The motor for a robot's tool rotation drives a cross shaft by a 3GT belt, 6 mm wide. This is the wheel on the motor.

- Driven wheel: 30 teeth. A 50:1 reducer follows, and the tool must reach 1,000°/s.
- Motor: 7,000 rpm at most, 0.48 N m rated, 1.7 N m peak. Torque at the tool is scarce.
- Shaft centres 89.9 mm, adjustable by ±1.5.
- Motor shaft: 8 mm, with a 3 mm key at its end, 6 mm long and round at the inner end. Its 10 mm shoulder ends 4.7 mm from the motor's face and the shaft 13 mm from it. M3 thread in the end.
- Belt's middle: 10 mm from the motor's face.
- Room: 50 mm in diameter, from 4 to 15 mm off the motor's face, and to 18 mm over the middle 12 mm. The tips of four M3 motor screws, on a 46 mm circle, stand 1 mm into it from the motor's side.
- The driven wheel has its flange on the outer side of the belt.
- 3,000 a year.

The tooth count comes first. At 1,000°/s the cross shaft turns at 167 × 50 = 8,330 rpm. To keep the motor under 7,000 the wheel needs at least 30 × 8,330 / 7,000 = 36 teeth, and every further tooth costs torque. With 38 the motor runs at 6,580 rpm, and a 282 mm belt fits the centres.

It is turned from 6061, then grooved and broached. Aluminium is strong enough at the key: 1.7 N m on a 4 mm radius is about 420 N, over the key's straight 4.5 × 1.2 mm, or 78 MPa.

One flange, 39 mm across, lies on the motor's side. The driven wheel guards the other edge, so the belt can be slipped onto this wheel from outside. The wheel is 8.8 mm long. From the shoulder it reaches 0.5 mm past the shaft's end, so a washer and end screw clamp it.

The part in FreeCAD (millimetres):

```python
"""Twist pulley. z = 0 is its flanged face, on the shaft's shoulder 4.7 mm from the motor's face; z points to the shaft's end."""

import math
import FreeCAD as App
import Part
from FreeCAD import Vector

# The groove for a GT belt: a root arc, flared flanks and rounded tips.
pitch_line, depth, root_r, tip_r = 0.38, 1.14, 0.85, 0.3  # 3GT
FLANK_ANGLE = 15
PULLEY_FLANGE = 1.8

teeth, pitch, belt, bore = 38, 3, 6, 8
key_width = 3  # DIN 6885
KEY_SUNK = 0.6
KEY_PLAY = 0.2


def polar(radius, angle):
    return Vector(radius * math.cos(math.radians(angle)), radius * math.sin(math.radians(angle)), 0)


def groove_points(rim):
    """Half a groove on the x axis: the centres of its root and its tip, the foot and top of its flank, and its end on the rim."""
    root, along, across = Vector(rim - depth + root_r, 0, 0), polar(1, FLANK_ANGLE), polar(1, FLANK_ANGLE + 90)
    beside = root + across * (root_r + tip_r)
    tip = beside + along * (math.sqrt((rim - tip_r) ** 2 - beside.dot(across) ** 2) - beside.dot(along))
    return root, tip, root + across * root_r, tip - across * tip_r, tip * (rim / tip.Length)


def keyway_top(d, width):
    return d / 2 + (1 - KEY_SUNK) * width + KEY_PLAY


rim = round(teeth * pitch / math.tau - pitch_line, 2)
pulley_length = PULLEY_FLANGE + belt + 1

_, tip, foot, top, land = groove_points(rim)
start = math.degrees(math.atan2(land.y, land.x))
bisector = (top - tip) + (land - tip)
tip_middle = tip + bisector * (tip_r / bisector.Length)
foot_2, top_2, tip_middle_2, land_2 = [Vector(p.x, -p.y, 0) for p in (foot, top, tip_middle, land)]

tooth = [
    Part.Arc(land_2, tip_middle_2, top_2).toShape(),
    Part.LineSegment(top_2, foot_2).toShape(),
    Part.Arc(foot_2, Vector(rim - depth, 0, 0), foot).toShape(),
    Part.LineSegment(foot, top).toShape(),
    Part.Arc(top, tip_middle, land).toShape(),
    Part.Arc(land, polar(rim, 180 / teeth), polar(rim, 360 / teeth - start)).toShape(),
]
outline = Part.Wire([edge.rotated(Vector(0, 0, 0), Vector(0, 0, 1), 360 * k / teeth) for k in range(teeth) for edge in tooth])
toothed = Part.Face(outline).extrude(Vector(0, 0, pulley_length - PULLEY_FLANGE))
toothed.translate(Vector(0, 0, PULLEY_FLANGE))

flange = Part.makeCylinder(round(rim) + 1.5, PULLEY_FLANGE)
part = toothed.fuse(flange).removeSplitter()

r, c = bore / 2, 0.3
part = part.cut([
    Part.makeCylinder(r, pulley_length),
    Part.makeCone(r + c, r, c),
    Part.makeCone(r, r + c, c, Vector(0, 0, pulley_length - c)),
])

hub_keyway = Part.makeBox(keyway_top(bore, key_width), key_width, pulley_length, Vector(0, -key_width / 2, 0))
result = part.cut(hub_keyway)
Part.show(result)
```
